This part turns a robot's nozzle turret: it joins the slewing bearing, the pan drive below and the two 8 mm upright cheeks above, which are 68 mm long and stand 90 mm apart inside. Heights count from the bearing's top face, where the turning inner ring has a 55 mm bore, an outside of 84 mm and eight M5 threads on a 65 mm circle, and the fixed outer ring, 120 mm across, lies level with it. The drive's hollow shaft, 25 mm with a keyway, reaches from 27 to 81 mm below and gives up to 180 N m, and the jet pushes with 320 N at 408 mm above; the turret works in spray, and 20 are needed a year.

Disc, spigot and shaft must share one axis, so they are turned from one piece of S355. At 20 a year the extra chips matter little.

A 6 mm spigot, 54.96 mm across, centres the table in the bearing. It sits on the inner ring by a raised face 76 mm wide and 2 mm high, so the 130 mm disc covers the fixed ring without rubbing on it. Open all round, that 2 mm gap would let spray creep through to the rollers, so the disc has a rim 4 mm thick and 122 mm across inside, which hangs round the fixed ring, 1 mm clear of it, to 8 mm below the bearing's top face. The jet's 130 N m loads the worst of the eight M5 screws with about 4 × 130 / (8 × 0.065) = 1 kN.

Below, the 25 mm shaft runs the full depth of the drive and has a key seat 8 mm wide, 4 mm deep and 40 mm long. Counting only the 21 mm core left beside it, 180 N m gives 99 MPa. The disc is 12 mm thick under the cheeks, which are welded on. The welds pull the disc, so the raised face and the spigot are first left 0.5 mm full, and are turned to size after welding with the table held by its shaft.

The part in FreeCAD (millimetres):

```python
"""Turntable."""

import math
import FreeCAD as App
import Part
from FreeCAD import Vector

X, Z = Vector(1, 0, 0), Vector(0, 0, 1)
CLEAR = {4: 4.5, 5: 5.5, 6: 6.6, 8: 9, 10: 11, 12: 13.5, 14: 15.5, 16: 17.5, 20: 22}  # ISO 273 clearance holes
KEYS = {25: (8, 7, 4), 30: (8, 7, 4), 35: (10, 8, 5), 40: (12, 8, 5), 60: (18, 11, 7)}  # DIN 6885: width, height, depth in the shaft
SHELF_Z, SHELF_T = 2160, 10
SLEW_D = 55  # bore
SLEW_B = 15  # width
SLEW_N = 8  # holes in each ring
SLEW_PCI = 65  # inner ring's holes' circle
TABLE_D, TABLE_T, TURRET_SHAFT, SLEW_SPACER = 130, 14, 25, 2
TABLE_RIM = (122, 8)  # keeps spray from the rollers: inside diameter, and reach below the bearing's top face
SLEW_Z = SHELF_Z + SHELF_T + SLEW_SPACER
WORM_BOX = (110, 54)
TABLE_SHAFT = SLEW_Z + SLEW_B - SHELF_Z + WORM_BOX[1]
TABLE_KEY = (6 - TABLE_SHAFT, 46 - TABLE_SHAFT)


def polar(radius, angle, about=(0, 0)):
    return about[0] + radius * math.cos(math.radians(angle)), about[1] + radius * math.sin(math.radians(angle))


def turn(*profile):
    """Revolves a profile of (radius, z) about z."""
    points = [Vector(r, 0, z) for r, z in profile]
    return Part.Face(Part.makePolygon(points + points[:1])).revolve(Vector(0, 0, 0), Z, 360)


def slew_holes(circle, about=(0, 0)):
    return [polar(circle / 2, (k + 0.5) * 360 / SLEW_N, about) for k in range(SLEW_N)]


def key_seats(d, spans):
    """Round-ended key seats on the +x side of a shaft along z."""
    width, _, depth = KEYS[d]
    x, w = d / 2 - depth, width / 2
    seats = []
    for start, end in spans:
        a, b = Vector(x, w, start + w), Vector(x, w, end - w)
        c, e = Vector(x, -w, end - w), Vector(x, -w, start + w)
        wire = Part.Wire([
            Part.LineSegment(a, b).toShape(),
            Part.Arc(b, Vector(x, 0, end), c).toShape(),
            Part.LineSegment(c, e).toShape(),
            Part.Arc(e, Vector(x, 0, start), a).toShape(),
        ])
        seats.append(Part.Face(wire).extrude(X * d))
    return seats


r, (rim, drop) = TURRET_SHAFT / 2, TABLE_RIM
table = turn((0, -TABLE_SHAFT), (r - 1, -TABLE_SHAFT), (r, 1 - TABLE_SHAFT), (r, -6), (SLEW_D / 2 - 0.52, -6), (SLEW_D / 2 - 0.02, -5.5), (SLEW_D / 2 - 0.02, 0), (38, 0), (38, 2),
             (rim / 2, 2), (rim / 2, -drop), (TABLE_D / 2, -drop), (TABLE_D / 2, TABLE_T), (0, TABLE_T))
holes = [Part.makeCylinder(CLEAR[5] / 2, TABLE_T, Vector(x, y, 0)) for x, y in slew_holes(SLEW_PCI)]
table = table.cut(holes + key_seats(TURRET_SHAFT, [TABLE_KEY]))

result = table.removeSplitter()
Part.show(result)
```
